A driverless tug has a frame of two rails. This piece closes the frame's front end and carries the removable nose. Positions are from the vehicle's centreline (y) and the floor (z), in mm.

- The rails, 30 square with a 25 square bore, butt against its rear face at y ±157, z 196.
- The nose's 2 mm rear wall lies on its front face. It has clearance holes for M6 at y ±178, z 128 and y ±120, z 192. The screws come from the nose side; nobody can hold a nut behind.
- Cables enter both rails through 20 mm holes in that wall at y ±157, z 195. Three more cables, up to 8.5 thick, pass at y 71 to 85, z 175.
- The deck rests on top at z 211; its sides are 392 apart inside, and the bends between top and sides have an inside radius of 4.
- The nose's castors push up with as much as 600 N, up to 120 ahead.
- 120 a year.

The piece is a flat wall with holes, so it is laser-cut from S235 plate, which welds to the rails. It is 390 mm wide, 1 mm clear of the deck on each side, and runs from z 117 to 211, which leaves 8 mm of metal under the lower threads.

The plate is 6 mm thick because the M6 threads are cut straight into it: that gives one diameter of thread, and no nuts are needed. The castors' moment is 600 × 0.12 = 72 N m. Over the 64 mm between the screw rows, this pulls with about 560 N on each of two screws, which is little for M6.

Two 20 mm holes continue the cable ways into the rails. A window of 204 × 58 mm with 15 mm corners lets the three other cables through and saves weight. It ends 18 mm inside the upper screws. The cut edges get 0.3 mm chamfers, so they hold paint and don't cut fingers.

CAD program (CadQuery, mm):

```python
"""Front bulkhead."""

import cadquery as cq

EDGE_BREAK = 0.3  # chamfer of the cut edges
HALF_W, DECK_Z, DECK_T = 200, 215, 4
UNDER_DECK = DECK_Z - DECK_T
LEG_Z = 117
RAIL_Y = 157
FRONT_BULKHEAD_T = 6
NOSE_BOLTS = [(way * y, z) for way in (-1, 1) for y, z in ((178, 128), (120, 192))]  # (y, z) of the M6 threads for the nose's screws
DUCT_D, DUCT_Z = 20, 195


def oblong(u0, u1, v0, v1, radius):
    """A plate (y, z) with round corners, from x = 0 towards the tail."""
    return (
        cq.Workplane("YZ")
        .center((u0 + u1) / 2, (v0 + v1) / 2)
        .rect(u1 - u0, v1 - v0)
        .extrude(FRONT_BULKHEAD_T)
        .edges("|X")
        .fillet(radius)
    )


def holes(points, d):
    """Drills for holes right through the bulkhead."""
    return cq.Workplane("YZ").pushPoints(points).circle(d / 2).extrude(FRONT_BULKHEAD_T)


y = HALF_W - DECK_T - 1
bulkhead = (
    oblong(-y, y, LEG_Z, UNDER_DECK, 5)
    .cut(oblong(-102, 102, LEG_Z + 18, UNDER_DECK - 18, 15))
    .cut(holes([(-RAIL_Y, DUCT_Z), (RAIL_Y, DUCT_Z)], DUCT_D))
    .faces("|X")
    .edges()
    .chamfer(EDGE_BREAK)
    .cut(holes(NOSE_BOLTS, 6))  # the threads keep sharp edges
)

result = bulkhead
```
